This cross member ties the two deck rails of a hydraulic service cart together and holds up the foot of its sloping instrument console. The deck rails are 40 mm square, with inner faces 1,392 mm apart and tops level with this member's top. Taking its centre line as datum, the deck sheet lies on top and is held by two M6 screws from above, 279 mm either side of the middle and 5 mm towards the front. The console plate rises at 45 degrees from a weld line 8 mm behind the centre line. Plate, valve block and a hand pushing on a control can put 600 N on the middle. Sixty a year are wanted, for use in a hangar.

The ends are fixed by the deck rails, so what remains is the section. I use the same 40 mm square tube, which makes top and bottom flush at both welds. With 600 N at mid-length the moment is 600 × 1.392 / 4 = 209 N·m. A 6 mm wall gives a modulus of about 6,500 mm³, hence 32 MPa, and a sag of about 1.2 mm even if the welded ends give no restraint.

The wall is thicker than that load needs. It earns its place at the two screws, where M6 gets six pitches directly in the steel. The 40 mm width takes both the screw line and the console's weld line on one top face.

S235 tube, sawn square, drilled and tapped in a jig, and coated after welding.

The part in FreeCAD (millimetres):

```python
"""Console rail."""

import FreeCAD as App
import Part
from FreeCAD import Vector

T = 2
HALF = 740
WALL = 6
BAR = (40, 40, WALL)
SIDE = HALF - 2 * T
DECK_Y = 341
CONSOLE_RAIL_Y = 346
FRONT_SCREWS = (-279, 279)


def rounded_bar(w, h, radius, a, b):
    bar = Part.makeBox(b - a, w, h, Vector(a, -w / 2, -h / 2))
    edges = [e for e in bar.Edges if abs(e.tangentAt(e.FirstParameter).x) > 0.99]
    return bar.makeFillet(radius, edges)


def tube(section, a, b):
    """Cold-formed hollow section along x."""
    w, h, wall = section
    outer = rounded_bar(w, h, 2 * wall, a, b)
    inner = rounded_bar(w - 2 * wall, h - 2 * wall, wall, a, b)
    return outer.cut(inner)


def make_shelf_rail():
    return tube(BAR, 40 - SIDE, SIDE - 40)


# Screw holes through the top wall only
screw_holes = [
    Part.makeCylinder(
        6 / 2, WALL + 2, Vector(x, DECK_Y - CONSOLE_RAIL_Y, BAR[1] / 2 - WALL - 1)
    )
    for x in FRONT_SCREWS
]

result = make_shelf_rail().cut(screw_holes)
Part.show(result)
```
